Three springy wings, about 20 g each, have to be carried round the upper half of a light sculpture that people wave at up to 2 g. This part is the ring between them and the column. Heights are from its foot, angles from the right-hand side, seen from above.

- The column's two panels have their outer corners on a circle 77.5 mm across at height 0, and widen below.
- A 0.8 mm plate inside has four heads, 10 mm wide on 5 mm necks, at height 4 and at 45, 135, 225 and 315 degrees.
- The wings sit astride its rim at height 97.
- Each wing has two barbs, 6 mm long, with their upper edges at height 42.5. They lie at 20, 40, 140, 160, 260 and 280 degrees.
- It should glow, and come off by hand.
- Quantity: one a year.

The ring must open to go round the column, so I roll it from a flat band of 0.5 mm frosted PET, 97 mm high, to a 39 mm middle radius. That gives the 77.5 mm bore that rests on the panels' corners.

It closes with its own tab, 60 mm up: a half-round head 20 mm wide on a 10 mm neck, passed through a 16 mm slit. Both ends stand out from the ring. One turns out over a 6 mm radius, and the other is a 41 mm tail that flares outward, which gives fingers something to hold when closing or opening it.

Four slots of 8 x 1 mm, 4 mm above the foot, button over the plate's heads; as the heads are 10 mm wide, the ring can't lift off by itself. Six upright catches, 2 x 6.5 mm, take the wings' barbs with 0.15 mm to spare above and the rest below.

The model, in CadQuery:

```python
"""Collar.

The model's heights run along +Y from the ring's foot. The ring's axis is at X = 0, Z = 39;
angles start at +Z, the right-hand side, and run toward +X.
BULKHEAD_Z, COLLAR_Z and LOOP_Z count from the sculpture's underside, 104 mm below the foot.
Here the wings are called loops, and the plate inside the ring is the bulkhead.
"""

import math
import cadquery as cq

SHEET = 0.5  # thickness of the frosted sheet
HALF = SHEET / 2
CORNER_R = 1  # on the stiffer corners that a hand meets
BULKHEAD_Z = 108
BUTTONS = (45, 135, 225, 315)
BUTTON_SLIT = (8, 1)
COLLAR_R, COLLAR_Z, COLLAR_H = 39, 104, 97
COLLAR_WRAP = 324
LIP_RUN, LIP_BEND, LIP_R = 1, 54, 6
COLLAR_TAIL, COLLAR_LIP = 41, 1.5  # its two ends
FLARE_RUN, FLARE, FLARE_R = 2, 15, 30  # the long end springs outward
TONGUE_Z, TONGUE_NECK, TONGUE_SLIT, TONGUE_HEAD = 60, 10, 16, 20
WINGS = (-30, 90, 210)
LOOP_Z, LOOP_IN, DROOP = 183, 21, 5
LOOP_R = 24
WALL_RUN, WALL_SKEW = 10, -4.5
ROOT = 68  # on a wing's blank, from its middle to the start of its slits
HOOK_AT = -34
BARB_L = 6


def at(center, radius, angle):
    """The point at a distance and an angle from another, seen from the side."""
    a = math.radians(angle)
    return center[0] + radius * math.cos(a), center[1] + radius * math.sin(a)


def solve(error, low, high):
    for _ in range(30):
        middle = (low + high) / 2
        low, high = (middle, high) if error(middle) * error(low) > 0 else (low, middle)
    return middle


def wall_spot(x, y):
    """Where a spot of a loop's blank lies on its rolled wall, for a loop that points to +X of the sculpture."""
    loop = (
        cq.Location((0, 0, LOOP_Z))
        * cq.Location((0, 0, 0), (0, 1, 0), DROOP)
        * cq.Location(cq.Plane((LOOP_IN, 0, 0), (0, 1, 0), (1, 0, 0)))
    )
    start = cq.Location((WALL_RUN, 0, 0)) * cq.Location((0, 0, 0), (0, 0, 1), -WALL_SKEW)
    u, v, _ = (start.inverse * cq.Location((x, y, 0))).toTuple()[0]
    a = u / LOOP_R
    rolled = cq.Location((LOOP_R * math.sin(a), v, LOOP_R * (1 - math.cos(a))))
    return (loop * start * rolled).toTuple()[0]


def on_ring(tool, angle):
    """A tool at the ring's lowest line, turned to an angle of the sculpture."""
    return tool.rotate((0, 0, COLLAR_R), (0, 1, COLLAR_R), angle - 180)


# side view of the sheet
ring_c = (0, COLLAR_R)
ring_end = COLLAR_WRAP - 90
lip_c = at(at(ring_c, COLLAR_R + LIP_R, ring_end), LIP_RUN, COLLAR_WRAP)
lip_start = ring_end - 180
flare_c = (-FLARE_RUN, -FLARE_R)
flare_end = 90 + FLARE
tail_l = COLLAR_TAIL - FLARE_RUN - math.radians(FLARE) * FLARE_R

ring_in, ring_out = COLLAR_R - HALF, COLLAR_R + HALF
lip_in, lip_out = LIP_R + HALF, LIP_R - HALF
flare_in, flare_out = FLARE_R + HALF, FLARE_R - HALF

collar = (
    cq.Workplane("XZ")
    .moveTo(lip_c[0] + lip_in, lip_c[1] - COLLAR_LIP)
    .lineTo(lip_c[0] + lip_in, lip_c[1])
    .threePointArc(at(lip_c, lip_in, LIP_BEND / 2), at(lip_c, lip_in, lip_start))
    .lineTo(*at(ring_c, ring_in, ring_end))
    .threePointArc(at(ring_c, ring_in, COLLAR_WRAP / 2 - 90), (0, HALF))
    .lineTo(-FLARE_RUN, HALF)
    .threePointArc(at(flare_c, flare_in, 90 + FLARE / 2), at(flare_c, flare_in, flare_end))
    .lineTo(*at(at(flare_c, flare_in, flare_end), tail_l, 180 + FLARE))
    .lineTo(*at(at(flare_c, flare_out, flare_end), tail_l, 180 + FLARE))
    .lineTo(*at(flare_c, flare_out, flare_end))
    .threePointArc(at(flare_c, flare_out, 90 + FLARE / 2), (-FLARE_RUN, -HALF))
    .lineTo(0, -HALF)
    .threePointArc(at(ring_c, ring_out, COLLAR_WRAP / 2 - 90), at(ring_c, ring_out, ring_end))
    .lineTo(*at(lip_c, lip_out, lip_start))
    .threePointArc(at(lip_c, lip_out, LIP_BEND / 2), (lip_c[0] + lip_out, lip_c[1]))
    .lineTo(lip_c[0] + lip_out, lip_c[1] - COLLAR_LIP)
    .close()
    .extrude(-COLLAR_H)
)
collar = collar.faces("<X").edges("not |Y").fillet(CORNER_R)

# slit where the tongue crosses the tail
tongue_x = lip_c[0] + LIP_R
tail_x, tail_z = at(flare_c, FLARE_R, flare_end)
cross = tail_z + (tongue_x - tail_x) * math.tan(math.radians(FLARE))
slit = (
    cq.Workplane("XY")
    .box(2 * SHEET, TONGUE_SLIT, 2)
    .rotate((0, 0, 0), (0, 1, 0), -FLARE)
    .translate((tongue_x, TONGUE_Z, cross))
)
collar = collar.cut(slit)

# round tab that closes the ring
head = cross - SHEET
tongue = (
    cq.Workplane("YZ", origin=(tongue_x, 0, 0))
    .moveTo(TONGUE_Z - TONGUE_NECK / 2, lip_c[1])
    .lineTo(TONGUE_Z - TONGUE_NECK / 2, head)
    .lineTo(TONGUE_Z - TONGUE_HEAD / 2, head)
    .threePointArc((TONGUE_Z, head - TONGUE_HEAD / 2), (TONGUE_Z + TONGUE_HEAD / 2, head))
    .lineTo(TONGUE_Z + TONGUE_NECK / 2, head)
    .lineTo(TONGUE_Z + TONGUE_NECK / 2, lip_c[1])
    .close()
    .extrude(HALF, both=True)
)
collar = collar.union(tongue)

# catches for the loops
hook_at = solve(lambda x: math.hypot(*wall_spot(x, HOOK_AT)[:2]) - COLLAR_R, 0, ROOT)
hook_x, hook_y, hook_z = wall_spot(hook_at, HOOK_AT)
hook_angle = math.degrees(math.atan2(hook_y, hook_x))
catch_l = BARB_L + 0.5
catch = cq.Workplane("XY").box(2, catch_l, 2).translate((0, hook_z - COLLAR_Z + 0.15 - catch_l / 2, 0))
for wing in WINGS:
    for side in (-1, 1):
        collar = collar.cut(on_ring(catch, wing + side * hook_angle))

# buttonholes for the bulkhead, with ends that point to the ring's axis
slit_l, slit_w = BUTTON_SLIT
spread = 2 * math.tan(slit_l / 2 / COLLAR_R)
buttonhole = (
    cq.Workplane("XY", origin=(0, BULKHEAD_Z - COLLAR_Z, -1))
    .slot2D((COLLAR_R + 1) * spread, slit_w)
    .workplane(offset=2)
    .slot2D((COLLAR_R - 1) * spread, slit_w)
    .loft(ruled=True)
)
for angle in BUTTONS:
    collar = collar.cut(on_ring(buttonhole, angle))

result = collar
```
